Status lights on a circuit board must be visible on the top deck of a battery pack, where the seat for the visible end is 14 mm above the board's surface. Each light is under 1 mm tall and lies below a 2 mm hole through the deck; a second hole is 3.5 mm away, and a 0.2 mm label round both leaves a slot 3 mm wide. With two per pack, 40,000 are needed a year.

A solid clear rod brings the light up without wires. It is moulded in PC in a polished two-plate tool, parted under the head, so no parting line crosses the stem.

The stem is 12.8 mm long and ends 1.2 mm above the board, clear of the light. It is 1.9 mm thick in the deck, for 0.05 mm of play all round, and tapers to 1.6 mm at the tip for release from the mould.

The 2.8 mm head rests on the deck and sets the height. It fits the label's slot with 0.1 mm a side, leaves 0.7 mm to its neighbour and stands 0.4 mm above the label. Its rim is bevelled. A drop of adhesive holds the pipe.

The model, in CadQuery:

```python
"""Light pipe. Z points up from the seat under the head, 14 mm above the board's surface."""

import cadquery as cq

WALL = 1.5
DECK_Z = 21
LABEL_T = 0.2
PIPE_D = 2
LENS_D = 2.8
BOARD_Z = 5.2
BOARD_T = 1.6
BOARD_TOP = BOARD_Z + BOARD_T
PIPE_L = DECK_Z - LABEL_T - BOARD_TOP - 1.2

pipe = (
    cq.Workplane("XZ")
    .polyline([
        (0, -PIPE_L),
        (0.8, -PIPE_L),
        (PIPE_D / 2 - 0.05, -WALL),
        (PIPE_D / 2 - 0.05, 0),
        (LENS_D / 2, 0),
        (LENS_D / 2, 0.4),
        (PIPE_D / 2, 0.6),
        (0, 0.6),
    ])
    .close()
    .revolve(360, (0, 0, 0), (0, 1, 0))
)

result = pipe
```
